The nodding head of a reception robot, up to 1.3 kg, hangs on one bracket that joins its servo to the skull. The servo lies across the head and measures 42 mm over its output disc and rear disc, each with four M2.5 threads on a 14 mm circle; its case reaches 30 mm behind the axis and 12 mm above it, and stays still while the head tips 16 degrees up and 8 down with up to 1.5 N m. The skull offers a flat pad facing forward, 44 mm behind the axis, for two 3.9 mm tapping screws 20 mm apart and 58 mm above the axis. We build 50 a year for indoor use.

The head should hang from both discs, so that the servo's output isn't bent to one side. A fork does that: two cheeks, 22 mm wide, joined by a web above the servo.

The case's far corner swings at √(30² + 12²) = 32.3 mm from the axis. The web's underside is at 35 mm and clears it at any angle.

From the web a tail, 34 mm wide, runs back and is folded up against the skull's pad. In 3 mm sheet, 1.5 N m bends it with about 29 MPa, far below what S355 bears. The fork is laser-cut and bent, with no tool to pay for, and zinc plated.

Bends can't hold a gap to a tenth, so the fork is 42.5 mm wide inside. One cheek seats on the output disc and a picked shim fills the rest at the other. The cheeks' ends are rounded.

CAD program (build123d, mm):

```python
"""Head fork. Drawn upside down: z = 0 is the web's top face, 38 mm above the servo's axis, and +z points down in the head. The tail runs back, to -y, and is folded to -z to meet the skull's pad."""

import math
from types import SimpleNamespace as Sizes
from build123d import *

LEFT, RIGHT = 1, -1
SIDES = (LEFT, RIGHT)
CLEAR = {2: 2.4, 2.5: 2.9, 3: 3.4, 4: 4.5, 5: 5.5, 6: 6.6, 2.9: 3.3, 3.9: 4.4}
STANDARD = Sizes(length=42, width=24, height=32, horn_d=22, horn_t=5, pilot=8, pcd=14, thread=2.5, rear_disc=True, face=((12, 8.5), (26.5, 8.5)), side=[(14, 0), (25, 0)])
SHIM_T = 0.5
FORK_W = 22
HEAD_FORK_T, HEAD_WEB_Z, HEAD_PAD_Y, HEAD_PAD_SCREWS = 3, 38, 44, [(x, 58) for x in (-10, 10)]
BOTTOM, TOP = (Align.CENTER, Align.CENTER, Align.MIN), (Align.CENTER, Align.CENTER, Align.MAX)


def circle_of(pcd, count=4, start=45):
    return [(pcd / 2 * math.cos(a), pcd / 2 * math.sin(a)) for a in (math.radians(start + 360 * k / count) for k in range(count))]


def spots(axis, at, out, points):
    """Places on the plane square to an axis, facing out (1 or -1) along it. points: the two other coordinates, in the order x, y, z."""
    k = "xyz".index(axis)
    turn = {"x": Rot(0, 90 * out, 0), "y": Rot(-90 * out, 0, 0), "z": Rot(90 - 90 * out, 0, 0)}[axis]
    return [Pos(*p[:k], at, *p[k:]) * turn for p in points]


def holes(places, d, depth):
    """Holes into the faces at these places."""
    with Locations(*places):
        Cylinder(d / 2, depth, align=TOP, mode=Mode.SUBTRACT)


def block(x, y, z, mode=Mode.ADD):
    """A box between two values on each axis."""
    with Locations((sum(x) / 2, sum(y) / 2, sum(z) / 2)):
        Box(abs(x[1] - x[0]), abs(y[1] - y[0]), abs(z[1] - z[0]), mode=mode)


def flange(at, heading, width, length, t, radius, angle=90):
    """A bend and its leg, on the edge of a sheet that lies on z = 0. It starts at a point, heading so many degrees from +x; a minus angle folds down."""
    way = 1 if angle > 0 else -1
    centre = Vector(0, t + radius if angle > 0 else -radius)
    arm = lambda r, part: centre + Vector(0, -way * r).rotate(Axis.Z, angle * part)
    leg = Vector(length, 0).rotate(Axis.Z, angle)
    with BuildPart() as part:
        with BuildSketch(Plane.XZ):
            with BuildLine():
                for r in (radius, radius + t):
                    ThreePointArc(arm(r, 0), arm(r, 0.5), arm(r, 1))
                Line(arm(radius, 0), arm(radius + t, 0))
                Polyline(arm(radius, 1), arm(radius, 1) + leg, arm(radius + t, 1) + leg, arm(radius + t, 1))
            make_face()
        extrude(amount=width / 2, both=True)
    return Pos(*at) * Rot(0, 0, heading) * part.part


def fork(inner, width, height, t, round_end=False):
    """A U of sheet: its web lies on z = 0, its cheeks stand across x."""
    with BuildPart() as part:
        Box(inner - 2 * t, width, t, align=BOTTOM)
        for side in SIDES:
            add(flange((side * (inner / 2 - t), 0), 90 - 90 * side, width, height - 2 * t, t, t))
        fillet(part.edges().filter_by(Axis.X).group_by(Axis.Z)[-1], width / 2 - 1 if round_end else 3)
    return part.part


def moved(points, at):
    return [(at[0] + x, at[1] + y) for x, y in points]


def span(servo):
    """Over horn and rear disc."""
    return servo.height + 2 * servo.horn_t


def servo_fork(servo, width, axis, t, shift):
    """A fork for horn and rear disc of a servo, whose axis lies so far from the web's outer face; it is shifted along x to seat on the horn."""
    with BuildPart() as part:
        add(Pos(shift, 0) * fork(span(servo) + SHIM_T, width, axis + width / 2, t, round_end=True))
        holes(spots("x", 40, 1, moved(circle_of(servo.pcd), (0, axis))), CLEAR[servo.thread], 80)
    return part.part


t, width = HEAD_FORK_T, span(STANDARD) - 2 * HEAD_FORK_T - 2
with BuildPart() as part:
    add(servo_fork(STANDARD, FORK_W, HEAD_WEB_Z, t, -SHIM_T / 2))
    block((-width / 2, width / 2), (2 * t - HEAD_PAD_Y, 0), (0, t))
    add(flange((0, 2 * t - HEAD_PAD_Y), -90, width, 28, t, t, -90))
    holes(spots("y", -HEAD_PAD_Y, -1, [(x, HEAD_WEB_Z - z) for x, z in HEAD_PAD_SCREWS]), CLEAR[3.9], t)

result = part.part
```
